Please draw the lower half of the folding arm: motor pod, landing foot and fold catch in one. All four corners use the same piece, so 800,000 a year. Zero is the pivot's axis at the seam with the upper half; +x points to the motor.

- The pin is 2.5 mm. The lug below has its face at z -2.7, with dimples 3.6 mm from the axis, 0.35 deep, with 50° flanks, at both ends of travel. The catch should hold about 20 N mm.
- The upper half is 5.7 wide, with a 9.3 mm collar and a guard block 5.4 wide reaching x 24.3. Its two keys, 3.14 over their outer faces, hang 0.5 down at x 10 to 12.2.
- The motor can, 6 mm across, stands at x 18.7 and ends at z -10.15. It runs warm. Two 0.55 mm leads leave its lower end for the pivot. Propellers are pushed on from above.
- Ground is at z -19.2. A landing puts 28 N on the foot.

ABS suits a piece that must flex at the catch and take cement at the seam.

The catch is a leaf cut free in the beam's floor, 9.4 mm from root to bump. Leaving a dimple bends it 0.65 mm from its free shape. With an even thickness of 1.65 mm, its strain would be 1.5 x 1.65 x 0.65 / 9.4² = 1.8%. I taper it to 0.95 mm at the tip, which lowers that to 1.3%. The bump stays pressed by 0.3 mm in the dimple, so the arm does not rattle.

The pod is 8.2 mm across, with crush ribs for the can. Two ledges under the motor take the push when a propeller goes on. They stand 0.2 mm below the can, so it may slip that far first. A duct on the pivot's side carries the leads up.

Three vent slots, 1.8 mm wide, run out at the pod's floor, so the mould needs no slides. The foot's stem is 2.3 mm across at its thinnest above the rounded toe: 28 N on 4.2 mm² is 7 MPa. The same landing bends the beam harder. With both halves cemented it is 4.5 mm high, with a section modulus of about 10 mm³ beside the leaf: 28 N x 14 mm from the lugs' edge / 10 mm³ is 39 MPa. ABS yields at about 45 MPa, so the beam is the weak spot, with little to spare.

CAD program (FreeCAD, mm):

```python
"""Pod. The foot stands on z = 0, so the brief's zero lies at z = 19.2."""

import math
import FreeCAD as App
import Part
from FreeCAD import Vector

WALL = 0.95
SEAM = 19.2  # where the upper half is cemented on
GAP = 0.1  # between mouldings that nest or run
ARM_LENGTH = 18.7
ARM_WIDTH = 5.7
ARM_LOW = 16.6
ROOT_R = 3.35
CHANNEL = 3.2
SLEEVE_R, GROOVE_R, GROOVE_LOW, GROOVE_MOUTH = 2.25, 3.1, 18.85, 1.9  # the hub closes round the pin, and the leads lie in a groove outside it
PIN_D = 2.5
PIN_PLAY = 0.15
LEAF_ROOT, LEAF_TIP, LEAF_WIDTH, LEAF_T, LEAF_TIP_T = 13, 2.75, 2.2, 1.65, 0.95  # the detent's leaf tapers, for a strain of 1.3% at most
DETENT_R, DETENT_FLANK, DIMPLE = 3.6, 50, 0.35  # about 3 N at the dimple's rim hold an arm with about 20 N mm
DETENT_PRESET = 0.3  # the free leaf reaches this far past its dimple's floor, so it always presses
DETENT_H = GAP + DIMPLE + DETENT_PRESET
MOTOR_D = 6
MOTOR_LENGTH = 16
MOTOR_TOP = 25.05
MOTOR_LOW = MOTOR_TOP - MOTOR_LENGTH
SEAT_R, CRUSH_R, CRUSH_ANGLES = MOTOR_D / 2 + 0.03, MOTOR_D / 2 - 0.04, (58, -58, 150, -150)  # four crush ribs grip the can
POD_R = 4.1
POD_LOW = 6.1
COLLAR_R = 4.65
VENT_WIDTH, VENT_TOP, VENT_ANGLES = 1.8, 13.8, (0, 115, -115)
DUCT_OUT, DUCT_WIDTH = 4.9, 3.2
GUARD_OUT = 5.6
GUARD_WIDTH = 5.4
GUARD_LOW = 17.4
UP = Vector(0, 0, 1)
POD_AXIS = Vector(ARM_LENGTH, 0, 0)


def polar(length, angle):
    return Vector(length * math.cos(math.radians(angle)), length * math.sin(math.radians(angle)), 0)


def flat(*points):
    """A flat face from its corners."""
    return Part.Face(Part.makePolygon([*points, points[0]]))


def outline(corners, inset=0, z=0):
    """The lines and arcs of an anticlockwise rectangle at height z, drawn in by inset."""
    points = [Vector(x, y, z) for x, y, _ in corners]
    ways = [(b - a).normalize() for a, b in zip(points, points[1:] + points[:1])]
    bends = []
    for point, (_, _, radius), before, after in zip(points, corners, ways[-1:] + ways, ways):
        inward = after - before
        corner = point + inward * inset
        leg = radius - inset if radius else 0
        middle = corner + inward * (leg * (1 - math.sqrt(0.5)))
        bends.append((corner - before * leg, middle, corner + after * leg))
    edges = []
    for (start, middle, end), following in zip(bends, bends[1:] + bends[:1]):
        if start != end:
            edges.append(Part.Arc(start, middle, end).toShape())
        edges.append(Part.makeLine(end, following[0]))
    return edges


def facet(a, b):
    """The plane or cone between two edges, one above the other."""
    a0, a1 = [v.Point for v in a.Vertexes]
    b0, b1 = [v.Point for v in b.Vertexes]
    if isinstance(a.Curve, Part.Circle):
        return Part.makeLine(a0, b0).revolve(a.Curve.Center, UP, 90)
    return flat(a0, a1, b1, b0)


def faceted(corners, *levels):
    """A solid with flat facets through levels of (z, inset)."""
    rings = [outline(corners, inset, z) for z, inset in levels]
    sides = [facet(a, b) for low, high in zip(rings, rings[1:]) for a, b in zip(low, high)]
    return Part.Solid(Part.Shell([Part.Face(Part.Wire(rings[0])), *sides, Part.Face(Part.Wire(rings[-1]))]))


def peg(d, start, end, draft):
    """A round core pin, d across at height end and wider toward start, which lies above."""
    height = start - end
    if not draft:
        return Part.makeCylinder(d / 2, height, Vector(0, 0, end))
    return Part.makeCone(d / 2, d / 2 + height * math.tan(math.radians(draft)), height, Vector(0, 0, end))


def rib(x0, x1, y0, y1, start, end, draft=1):
    """A block with these sides at height start, which narrows toward end."""
    corners = [(x0, y0, 0), (x1, y0, 0), (x1, y1, 0), (x0, y1, 0)]
    return faceted(corners, (start, 0), (end, abs(end - start) * math.tan(math.radians(draft))))


def turned(*profile):
    """A body of revolution about z, from (r, z) corners."""
    return flat(*(Vector(r, 0, z) for r, z in profile)).revolve(Vector(0, 0, 0), UP, 360)


def detent():
    wide = 0.2 + DETENT_H / math.tan(math.radians(DETENT_FLANK))
    return Part.makeCone(0.2, wide, DETENT_H, Vector(DETENT_R, 0, ARM_LOW - DETENT_H))


def beam():
    """Half of the beam with its round root, from the seam to its outer face."""
    height = SEAM - ARM_LOW
    root = Part.makeCylinder(ROOT_R, height, Vector(0, 0, ARM_LOW))
    half = root.fuse(Part.makeBox(ARM_LENGTH, ARM_WIDTH, height, Vector(0, -ARM_WIDTH / 2, ARM_LOW))).removeSplitter()
    return half.makeChamfer(0.25, [e for e in half.Edges if e.BoundBox.ZMax < ARM_LOW + 0.01])


def channel(floor, groove_floor):
    """The way for the leads along the beam and round the hub's sleeve, from the seam to these floors"""
    depth = SEAM - floor
    width = DUCT_WIDTH - 2 * WALL
    narrow = Part.makeBox(ARM_LENGTH - SLEEVE_R, width, depth, Vector(SLEEVE_R, -width / 2, floor))
    wide = Part.makeBox(ARM_LENGTH - DUCT_OUT - SLEEVE_R, CHANNEL, depth, Vector(SLEEVE_R, -CHANNEL / 2, floor))
    depth = SEAM - groove_floor
    base = Vector(0, 0, groove_floor)
    groove = Part.makeCylinder(GROOVE_R, depth, base)
    groove = groove.fuse(Part.makeBox(6, 10, depth, Vector(GROOVE_MOUTH - 6, -5, groove_floor)))
    groove = groove.cut(Part.makeCylinder(SLEEVE_R - 0.02, depth, base))
    return narrow.fuse([wide, groove]).removeSplitter()


def guard_boss(face):
    """The block that a clip-on propeller guard grips."""
    corners = [(ARM_LENGTH, -GUARD_WIDTH / 2, 0), (ARM_LENGTH + GUARD_OUT, -GUARD_WIDTH / 2, 1), (ARM_LENGTH + GUARD_OUT, GUARD_WIDTH / 2, 1), (ARM_LENGTH, GUARD_WIDTH / 2, 0)]
    return faceted(corners, (SEAM, 0), (face, 0.1))


def motor_seat(bottom):
    """The bore for the can from the seam to its bottom, with a lead-in and crush ribs"""
    bore = peg(2 * SEAT_R, SEAM, bottom, 0.55)
    bore = bore.cut([peg(1, SEAM, bottom, 0).translated(polar(CRUSH_R + 0.5, angle)) for angle in CRUSH_ANGLES])
    return bore.fuse(peg(2 * CRUSH_R - 0.1, SEAM, SEAM - 0.8, 28)).removeSplitter()


def around_pod(shape, angle):
    """The shape turned about z and moved to the pod's axis."""
    return shape.rotated(Vector(0, 0, 0), UP, angle).translated(POD_AXIS)


def vents():
    """Three slots that show the can. They run out at the pod's floor, so the mould needs no slides."""
    low, high = VENT_WIDTH / 2 + 0.08, VENT_WIDTH / 2 - 0.05
    slot = flat(Vector(0, -low, POD_LOW), Vector(0, low, POD_LOW), Vector(0, high, VENT_TOP), Vector(0, -high, VENT_TOP)).extrude(Vector(5, 0, 0))
    slot = slot.makeFillet(0.6, [e for e in slot.Edges if e.BoundBox.ZMin > VENT_TOP - 0.01 and e.BoundBox.XLength > 4])
    # The slot's inner end leans outward toward the top
    z0, z1 = POD_LOW - 1, VENT_TOP + 1
    x0, x1 = (2.8 + 0.055 * (z - VENT_TOP) for z in (z0, z1))
    inside = flat(Vector(-1, -2, z0), Vector(x0, -2, z0), Vector(x1, -2, z1), Vector(-1, -2, z1)).extrude(Vector(0, 4, 0))
    slot = slot.cut(inside)
    return [around_pod(slot, angle) for angle in VENT_ANGLES]


def pod_leg():
    """The foot, the pod and its collar, turned about z."""

    def round_out(x, z, radius):
        """A quarter arc that starts outward and ends upward."""
        middle = Vector(x + radius * math.sqrt(0.5), 0, z + radius * (1 - math.sqrt(0.5)))
        return Part.Arc(Vector(x, 0, z), middle, Vector(x + radius, 0, z + radius)).toShape()

    def lines(*points):
        return Part.makePolygon([Vector(x, 0, z) for x, z in points]).Edges

    toe = round_out(0, 0, 1.15)
    ankle = lines((1.15, 1.15), (1.25, 3.6), (1.6, 3.6))
    heel = round_out(1.6, 3.6, 0.7)
    sole = lines((2.3, 4.3), (2.35, POD_LOW), (POD_R - 0.65, POD_LOW))
    edge = round_out(POD_R - 0.65, POD_LOW, 0.5)
    side = lines((POD_R - 0.15, POD_LOW + 0.5), (POD_R, SEAM - 0.8), (COLLAR_R - 0.05, SEAM - 0.6), (COLLAR_R, SEAM - 0.15), (COLLAR_R - 0.15, SEAM), (0, SEAM), (0, 0))
    profile = Part.Face(Part.Wire([toe, *ankle, heel, *sole, edge, *side]))
    return profile.revolve(Vector(0, 0, 0), UP, 360)


def pod_skin():
    skin = pod_leg().translated(POD_AXIS)
    duct = [(ARM_LENGTH - DUCT_OUT - 0.1, -DUCT_WIDTH / 2 - 0.1, 1), (ARM_LENGTH - 1, -DUCT_WIDTH / 2 - 0.1, 0), (ARM_LENGTH - 1, DUCT_WIDTH / 2 + 0.1, 0), (ARM_LENGTH - DUCT_OUT - 0.1, DUCT_WIDTH / 2 + 0.1, 1)]
    for part in (
        beam(),
        guard_boss(GUARD_LOW),
        faceted(duct, (POD_LOW, 0.5), (POD_LOW + 0.5, 0.13), (ARM_LOW + 0.5, 0)),
        detent(),
    ):
        skin = skin.fuse(part).removeSplitter()
    return skin.cut(vents())


def pod_room():
    floor = POD_LOW + WALL
    room = motor_seat(MOTOR_LOW - 0.2)
    room = room.fuse(turned((0, 4.6), (1.35, 4.6), (1.45, floor), (CRUSH_R - 0.06, floor), (CRUSH_R - 0.02, MOTOR_LOW - 0.2), (0, MOTOR_LOW - 0.2)))
    room = room.translated(POD_AXIS)
    # Two ledges back the brush cap while a propeller is pressed on
    ledge = rib(1.9, 3.3, -WALL / 2, WALL / 2, floor - 0.3, MOTOR_LOW - 0.2)
    room = room.cut([around_pod(ledge, angle) for angle in CRUSH_ANGLES[:2]])
    duct = rib(ARM_LENGTH - DUCT_OUT + WALL - 0.1, ARM_LENGTH - 1, -0.8, 0.8, SEAM, floor, 0.55)
    leads = channel(ARM_LOW + LEAF_T, GROOVE_LOW)
    pin = peg(PIN_D + PIN_PLAY, SEAM, ARM_LOW, 0)
    # The slot that frees the detent's leaf, and the leaf's taper
    slot = Part.makeBox(LEAF_ROOT - SLEEVE_R, CHANNEL, LEAF_T, Vector(SLEEVE_R, -CHANNEL / 2, ARM_LOW))
    slot = slot.cut(Part.makeBox(LEAF_ROOT - LEAF_TIP, LEAF_WIDTH, LEAF_T, Vector(LEAF_TIP, -LEAF_WIDTH / 2, ARM_LOW)))
    y = -LEAF_WIDTH / 2
    taper = flat(Vector(LEAF_TIP, y, ARM_LOW + LEAF_TIP_T), Vector(LEAF_ROOT, y, ARM_LOW + LEAF_T), Vector(LEAF_TIP, y, ARM_LOW + LEAF_T)).extrude(Vector(0, LEAF_WIDTH, 0))
    for part in (duct, leads, pin, slot, taper):
        room = room.fuse(part).removeSplitter()
    return room


result = pod_skin().cut(pod_room()).removeSplitter()
Part.show(result)
```
